Design the conductors of an induction rotor for a two-pole motor, 3,000 a year. The steel stack is 48 long and 45.4 in diameter, and is twisted by 15 degrees from end to end. It has 18 closed slots. Each has round ends, 3.2 wide centred at radius 20.1 and 2.3 wide centred at radius 17.5.

Current must pass from slot to slot at both ends of the stack. There the stator's coil ends begin at radius 24. On one side the shaft has a collar of 29 diameter, 5 long, against the stack. The end shields are 24.5 from the stack. The foundry pours standard casting alloys only, and some extra slip is acceptable.

Bars and end rings in one piece need no joints, so the cage is die cast through the twisted stack. The alloy is A380, a standard die-casting grade. It conducts less well than pure aluminium, so the rotor slips more, which the brief accepts.

The bars fill the slots, 13.4 mm² each, and follow the 15 degree twist. With 18 bars and two poles, a ring carries 1 / (2 sin 10°) = 2.9 times the current of a bar. Each ring is 6.7 wide at the stack and 9 high, about 54 mm², four times a bar's section.

The rings run from 31 to 44.4 diameter. That clears the shaft's collar by 1 all round, stays 0.5 inside the stack's edge and leaves 1.8 to the coil ends. Their sides have 4 degrees of draft to leave the die.

The part in FreeCAD (millimetres):

```python
"""Rotor cage."""

import FreeCAD as App
import Part
from FreeCAD import Vector
from math import asin, cos, radians, sin, tan

LAM_T, LAMS = 0.5, 96
STACK_X = LAMS * LAM_T / 2
SLOTS = 24
BARS, BAR_HEAD, BAR_FOOT = 18, (20.1, 3.2), (17.5, 2.3)  # slim, for starting torque: radius to the centre and width of each end
SKEW = 360 / SLOTS
END_RING_D, END_RING_BORE, END_RING_H, END_RING_DRAFT = 44.4, 31, 9, 4

ORIGIN, AXIS = Vector(0, 0, 0), Vector(0, 0, 1)


def bar():
    (head, wide), (foot, narrow) = BAR_HEAD, BAR_FOOT
    lean = asin((wide - narrow) / 2 / (head - foot))
    outer, inner = [(x - d / 2 * sin(lean), d / 2 * cos(lean)) for x, d in (BAR_HEAD, BAR_FOOT)]
    a = Vector(inner[0], inner[1], -STACK_X)
    b = Vector(outer[0], outer[1], -STACK_X)
    c = Vector(outer[0], -outer[1], -STACK_X)
    d = Vector(inner[0], -inner[1], -STACK_X)
    profile = Part.Wire([
        Part.LineSegment(a, b).toShape(),
        Part.Arc(b, Vector(head + wide / 2, 0, -STACK_X), c).toShape(),
        Part.LineSegment(c, d).toShape(),
        Part.Arc(d, Vector(foot - narrow / 2, 0, -STACK_X), a).toShape(),
    ])
    spine = Part.Wire([Part.makeLine(Vector(0, 0, -STACK_X), Vector(0, 0, STACK_X))])
    helix = Part.makeHelix(2 * STACK_X * 360 / SKEW, 2 * STACK_X, 1)
    helix.translate(Vector(0, 0, -STACK_X))
    sweep = Part.BRepOffsetAPI.MakePipeShell(spine)
    sweep.setAuxiliarySpine(Part.Wire(helix.Edges), True, False)
    sweep.add(profile)
    sweep.build()
    sweep.makeSolid()
    return sweep.shape().rotated(ORIGIN, AXIS, -SKEW / 2)


draft = END_RING_H * tan(radians(END_RING_DRAFT))
base = Vector(0, 0, STACK_X)
ring = Part.makeCone(END_RING_D / 2, END_RING_D / 2 - draft, END_RING_H, base).cut(
    Part.makeCone(END_RING_BORE / 2, END_RING_BORE / 2 + draft, END_RING_H, base)
)
rims = [e for e in ring.Edges if e.BoundBox.ZMin > STACK_X + END_RING_H / 2]
ring = ring.makeFillet(1, rims)

rod = bar()
rods = [rod.rotated(ORIGIN, AXIS, i * 360 / BARS) for i in range(BARS)]

result = ring.multiFuse([ring.mirror(ORIGIN, AXIS)] + rods)
Part.show(result)
```
